Outer shell of the door on a vacuum drying oven. The shell carries a floating glass pane, latch and lights; the vacuum's load bypasses it.

Positions are from the centre of the front face.

- Place: 663 mm wide and 657 mm high, beside a control column. The case front lies 60 mm behind the face.
- Contents reach 49.5 mm behind the face and are fitted from the rear.
- View: at least 300 x 300 mm. A clear shield of 420 x 384 mm lies behind it. Light strips begin 177 mm left and right, and should stay hidden.
- Latch: a 12 mm spindle passes through, 298 mm to the left.
- Hinges: upright axis 314.5 mm to the right, 20 mm behind the face, with 8 mm bushes at top and bottom.
- Screw heads of the hinges stand 12 mm off the case, 21 mm from the door's ends. The door must swing past them, to 120° or more.
- Complete, the door weighs about 24 kg.
- 1,000 a year; no deep-drawing press or large forming dies.

A shallow pan, open at the rear, takes all the contents from behind and shows one clean face. With no press for drawing, I laser-cut it from 1.5 mm DC01 steel and fold four sides at one inner radius of 1.5 mm. It stays outside the chamber, so powder-coated mild steel is enough.

The pan is 660 x 657 mm, which leaves 3 mm of the width free. It is 51 mm deep: that covers the contents' 49.5 mm and leaves 9 mm to the case for the hinges. The folded sides also stiffen the face round its large window.

The window is 350 x 335 mm with R16 corners. Its half width of 175 mm stops 2 mm short of the light strips, and the shield overlaps it all round.

The spindle's hole is 14 mm, so the spindle never rubs on the sheet. The bush holes are 8.5 mm for the same reason; bosses welded inside locate the bushes. At both ends of the hinge side, the fold is cut back 14 mm from its rear edge, to swing past the hinge screws.

The model, in CadQuery:

```python
"""Door, lying face up: the centre of its front face is the origin, its top points to +y and its rear to -z."""

import math

import cadquery as cq

W, H = 810, 657
SKIN = 1.5
DOOR_W = 660
DOOR_D = 51
XC = (W - DOOR_W) / 2
WINDOW, WINDOW_R = (350, 335), 16
HINGE_X, HINGE_Y = 389.5, 20
HINGE_LEG = 36
BUSH_D = 8
XH = -223
SPINDLE_D = 12


def flange(length, depth, t, r, wing=0):
    """A flange that leaves the sheet along the x axis and folds down. Its wings close a corner."""
    ro = r + t
    c = math.sqrt(0.5)
    bend = (
        cq.Workplane("YZ")
        .moveTo(0, -t)
        .lineTo(0, 0)
        .threePointArc((ro * c, ro * c - ro), (ro, -ro))
        .lineTo(r, -ro)
        .threePointArc((r * c, r * c - ro), (0, -t))
        .close()
        .extrude(length / 2, both=True)
    )
    wall = cq.Workplane("XY", origin=(0, r + t / 2, -depth)).box(
        length + 2 * wing, t, depth - ro, centered=(True, True, False)
    )
    return bend.union(wall)


def tray(w, h, depth, t, r):
    """A sheet under z = 0 with four flanges folded down."""
    a, b = w - 2 * (r + t), h - 2 * (r + t)
    part = cq.Workplane("XY", origin=(0, 0, -t)).box(a, b, t, centered=(True, True, False))
    long_flange = flange(a, depth, t, r, r + t).translate((0, b / 2, 0))
    side_flange = flange(b, depth, t, r, r - 0.2).translate((0, a / 2, 0))
    for turn in (0, 180):
        part = part.union(long_flange.rotate((0, 0, 0), (0, 0, 1), turn))
        part = part.union(side_flange.rotate((0, 0, 0), (0, 0, 1), turn + 90))
    return part


window = cq.Workplane("XY").box(*WINDOW, 4 * SKIN).edges("|Z").fillet(WINDOW_R)
spindle_hole = (
    cq.Workplane("XY", origin=(XH - XC, 0, 0))
    .circle((SPINDLE_D + 2) / 2)
    .extrude(10, both=True)
)
hinge_holes = (
    cq.Workplane("XZ", origin=(HINGE_X - XC, 0, -HINGE_Y))
    .circle((BUSH_D + 0.5) / 2)
    .extrude(H, both=True)
)

door = tray(DOOR_W, H, DOOR_D, SKIN, SKIN).cut(window).cut(spindle_hole).cut(hinge_holes)
for s in (-1, 1):
    notch = cq.Workplane("XY").box(2 * SKIN, 2 * HINGE_LEG, 2 * 14)  # passes the hinge's screws
    door = door.cut(notch.translate((DOOR_W / 2, s * (H / 2 - SKIN), -DOOR_D)))

result = door
```
